A walking toy robot of about 30 g tips over whenever it stands on one foot. Design the support behind it that catches it on either side and folds up by hand.

Datum: the middle of the hinge line, y to the rear, z up, in mm. The hinge is two eyes of 1.7 bore in 0.3 plates whose inner faces are 6.4 apart. The floor is at z -36 when one foot is fully down, and at -34.5 when both feet are level. The tips should stay 1 to 2 above the first and clear of the second, so that the feet keep their grip, and lie at least 20 to each side, within 30. At z -17.3 the robot's back is at y -2.5. Just above that place, at x 3.35, a fixed round nose of 0.9 radius is centred at y -0.4, z -16.15.

Walking swings the support rearward with up to 27 N mm, by estimate. Indoors; 30,000 a year.

One spring-steel wire can be hinge, two legs and latch at once, so I bend it from 1.6 mm wire. That runs freely in the 1.7 mm eyes. It is zinc plated and baked.

The ends point inward through the eyes. Free, they stand 1.1 mm apart; fitted, 4 mm. They pinch the plates by themselves and need no other fastening.

From each eye the wire runs down and out to a tip with a 2 mm bend, centred 23 mm to the side. The lowest point is at z -34.8, a good millimetre above the floor when one foot is fully down. When both feet are level, it would be 0.3 mm below the floor: the tips then take weight off the feet, which lose grip. Before the wire is bent, the tips must go up 0.8 mm, to z -34. That is 2 mm above the floor with one foot down, and 0.5 mm with both feet level. Just before the second foot lands, though, the first leg slants 4 degrees, and the robot leans back with it. The floor is then at z -34.7 under the middle of the first foot, and 0.7 mm higher under the tips, 10 mm further back: at z -34 they just touch. The limit of 2 mm lets them go no higher, so the feet's grip is to be tested on a walking robot. The round bend slides where a cut end would scratch.

From the tips the wire returns to a cross bar at z -17.3. Folded down, the bar lies against the back and snaps under the nose, which overlaps it by 0.55 mm. I estimate that this holds 40 N mm against the 27 asked. It is to be tested on rubber, where the tips drag most.

The part in CadQuery (millimetres):

```python
"""Prop."""

import math
import cadquery as cq

SLIP = 0.02
HEM_Z = 12.5
WAIST_Z = 33
HEM_BACK, CHEST_BACK = 10.5, 12.5
WIRE_D, WIRE_R = 1.6, 2
PROP_TIP, PROP_SLOPES = (23, 4.3), (57, 44)  # the tips stand 1.3 above the lower sole: the foot carries the robot, which leans 3 degrees on one tip
PROP_Z = 36.3
PROP_BAR_Z = 19
PROP_END = 1.2
HINGE_OUT = 1.1
PROP_WEDGE = 0.05
MOTOR_W = 6.4


def polar(radius, angle, centre=(0, 0)):
    return (centre[0] + radius * math.cos(math.radians(angle)), centre[1] + radius * math.sin(math.radians(angle)))


def tan(angle):
    return math.tan(math.radians(angle))


def slope_at(at, first, second):
    """The height at a place on the line through two (place, height) points."""
    return first[1] + (second[1] - first[1]) * (at - first[0]) / (second[0] - first[0])


def back_y(z):
    return min(CHEST_BACK, slope_at(z, (HEM_Z, HEM_BACK), (WAIST_Z, CHEST_BACK)))


INNER = MOTOR_W / 2
PROP_AT = (CHEST_BACK + HINGE_OUT, PROP_Z)
PROP_BAR_AT = (back_y(PROP_BAR_Z) + WIRE_D / 2 + SLIP, PROP_BAR_Z)


def prop_corners():
    """Half of the prop, from its end in the hinge out to the tip and back up to the cross bar, which bears on the back."""
    upper, lower = PROP_SLOPES
    tip_x, tip_z = polar(WIRE_R / math.sin(math.radians(upper - lower) / 2), -(upper + lower) / 2, PROP_TIP)
    shoulder = INNER - PROP_WEDGE + WIRE_R * tan(upper / 2)
    bar_y = PROP_BAR_AT[0] - PROP_AT[0]
    return [(INNER - PROP_END, 0, 0), (shoulder, 0, 0), (tip_x, 0, tip_z - PROP_Z), (tip_x - (PROP_BAR_Z - tip_z) / tan(lower), bar_y, PROP_BAR_Z - PROP_Z)]


def prop_path():
    """One springy wire. Swung down, its bar lies between the back and the catch."""
    corners = prop_corners()
    points = corners + [(-x, y, z) for x, y, z in corners[::-1]]
    return cq.Wire.makePolygon([cq.Vector(*point) for point in points]).fillet(WIRE_R)


path = prop_path()
diameter = WIRE_D

result = (
    cq.Workplane("YZ", origin=prop_corners()[0])
    .circle(diameter / 2)
    .sweep(path, transition="transformed")
)
```
